- Job: locks a grinder's saddle to its bed. It hangs under the saddle, rides along a fixed steel strip, and clamps it when a lever is turned.
- Datum: x = 0 at the bed's outermost side, pointing away from the bed; z = 0 at the saddle's underside.
- Strip: 2 thick, from x = 8 to 10, its top edge at z = -26, reaching down to -60. It can give sideways. Its screw heads reach up to z = -47, and the spacers between it and the bed, 12 across, to z = -46; the block passes over both.
- Saddle: flat, with solid iron for threads from x = 0 to 34.
- Lever: bought, M8 with 16 of thread, a quarter turn from free to tight. It pushes a loose pad, 6 across and 12 long.
- Load: hold 120 N along the travel. A hand can put about 5 N m on the lever.
- Unlocked, it must run free over 197 mm of travel, in grinding dust.
- 300 a year.

The clamping force should close on itself, so that it doesn't push the saddle sideways. That makes the block a C-clamp: a slot 6 wide and 17 deep straddles the strip, with a fixed jaw on the bed's side and the lever's pad on the other.

The jaw stands 0.15 from the strip. At 0.04 the strip would hardly move when clamped, but that is too little to run free: sheet 2 thick isn't straight to 0.04 over 197 mm, and grinding dust soon fills so thin a gap, so the jaw would rub and might jam. The strip's designer is asked to have it lie straight, and in line with the travel, within 0.1 in all. The block's 6.6 holes let it shift 0.3 either way on its M6 screws, so these must be tightened with a 0.1 feeler between jaw and strip, at the place where the strip comes nearest. The gap then runs from 0.1 to 0.2. The strip has to give as much, which the lever's quarter turn, 0.31 of travel, covers, and at least 0.11 is left to free the pad. At 5 N m an M8 screw gives about 3 kN. Two faces at friction 0.15 then hold 900 N, well over the 120 asked. Beside a spacer the strip is stiffer and passes part of the force to the bed, so some sideways push on the saddle is left there; the pad's face alone still holds 450 N. The jaw is 6.85 thick and 56 long; with the pad 8 below its root it sees about 55 N/mm², easy for C45.

The block is 42 high, which leaves 5 above the strip's screw heads and 4 above its spacers. Two M6 screws go up through it into the solid iron, their heads sunk flush. The pad slides in a 6.2 bore, behind 15 of M8 thread. It is milled from bar, as every face is flat and every hole straight.

The part in CadQuery (millimetres):

```python
"""Lock block. A C-clamp: the lever's pad pinches the lock strip against the jaw.

Here x = 0 is the block's face toward the bed, 1 outside the bed's outermost side, so the strip lies from x = 7 to 9.
"""

import cadquery as cq

SIDES = (-1, 1)
PITCH = {3: 0.5, 4: 0.7, 5: 0.8, 6: 1, 8: 1.25, 10: 1.5, 12: 1.75, 16: 2}
CLEAR = {3: 3.4, 4: 4.5, 5: 5.5, 6: 6.6, 8: 9, 10: 11, 12: 13.5}
COUNTERBORE = {4: 8, 5: 10, 6: 11, 8: 15, 12: 20}
SINK = {d: d + 0.5 for d in COUNTERBORE}
JAW_PLAY = 0.15  # between jaw and strip: the strip isn't quite straight, and dust gets in
BED_HALF = 184
BED_SIDE = 180
LOCK_STAND = 12
CROSS_LOCK, LOCK_BLOCK = (-70, -33), (34, 56, 42)
LOCK_BLOCK_X, LOCK_BLOCK_HOLES, LOCK_THREAD = BED_HALF + 1, [(24, s * 18) for s in SIDES], 15
LOCK_JAW, LOCK_SLIT = BED_SIDE + LOCK_STAND - JAW_PLAY - LOCK_BLOCK_X, (6, 17)  # slit: width, depth
PAD_BORE = 6.2

(wide, long, high), (slit, depth) = LOCK_BLOCK, LOCK_SLIT

lock = (
    cq.Workplane("XY", origin=(0, 0, -high))
    .box(wide, long, high, centered=(False, True, False))
    .edges("|Z")
    .fillet(3)
)
lock = lock.cut(
    cq.Workplane("XY", origin=(LOCK_JAW, 0, -high))
    .box(slit, 2 * long, depth, centered=(False, True, False))
)

# Screws enter from below
underside = cq.Workplane(cq.Plane(origin=(0, 0, -high), xDir=(1, 0, 0), normal=(0, 0, -1)))
lock = (
    lock.copyWorkplane(underside)
    .pushPoints(LOCK_BLOCK_HOLES)
    .cboreHole(CLEAR[6], COUNTERBORE[6], SINK[6])
)

# Pad bore and M8 thread; the tap drill runs three pitches deeper
lock = (
    lock.copyWorkplane(cq.Workplane("YZ", origin=(wide, 0, CROSS_LOCK[1])))
    .pushPoints([(0, 0)])
    .hole(PAD_BORE, wide - LOCK_JAW - slit)
    .pushPoints([(0, 0)])
    .hole(round(8 - PITCH[8], 1), LOCK_THREAD + 3 * PITCH[8])
    .pushPoints([(0, 0)])
    .hole(8, LOCK_THREAD)
)

result = lock
```
